- Rear corner leg of a welded stand that carries a table with two vibrating feeders.
- Heights from the floor: the foot plate's upper face is at 125 mm, the underside of the table's rails at 854 mm.
- Two ties of 50 x 50 box tube butt against it at right angles, on its front face and its inner side face, both from 205 to 255 mm.
- Load: about 800 N downward at its foot, part of it brought in by the ties, plus some sideways shake at around 50 Hz.
- Indoor packing room; the whole stand is painted after welding.
- Quantity: 60 a year.

Strength hardly matters here: 800 N on 546 mm² is about 1.5 MPa. What counts is stiffness against the sideways shake and a good face for the ties.

I use 50 x 50 x 3 box tube in S235. A 50 mm tie is as wide as the leg. The flat between the leg's 5 mm corners is 40 mm wide: the tie's top and bottom walls land on it, and its two side walls are welded into the grooves at the rounded corners. A 25 mm tube with the same wall would have about a tenth of the bending stiffness and leave half of each tie unsupported. The 3 mm wall is comfortable to weld.

The leg is sawn square at both ends to 854 - 125 = 729 mm. It has no holes; foot plate, ties and table rails are all welded on, and the powder coat follows.

The part in build123d (millimetres):

```python
"""Rear leg, upright: z = 0 is its lower end, 125 mm above the floor."""

from build123d import *

TUBE, TUBE_WALL, TUBE_R = 50, 3, 5
LEG_END = 115
FOOT_PLATE_T = 10
TABLE_Z = 902
TABLE_T = 8
TABLE_RAIL_H = 40
TABLE_RAIL_Z = TABLE_Z - TABLE_T - TABLE_RAIL_H
CUT = Mode.SUBTRACT


def tube(length, w=TUBE, h=TUBE, wall=TUBE_WALL, r=TUBE_R, mitres=(0, 0)):
    """Box tube along z from 0; a mitre takes 45 degrees off the +x side of that end."""
    with BuildSketch() as section:
        RectangleRounded(w, h, r)
        RectangleRounded(w - 2 * wall, h - 2 * wall, r - wall, mode=CUT)
    extrude(section.sketch, amount=length)
    if mitres[0]:
        split(bisect_by=Plane((0, 0, w / 2), z_dir=(-1, 0, 1)))
    if mitres[1]:
        split(bisect_by=Plane((0, 0, length - w / 2), z_dir=(-1, 0, -1)))


length = TABLE_RAIL_Z - LEG_END - FOOT_PLATE_T

with BuildPart() as part:
    tube(length)

result = part.part
```
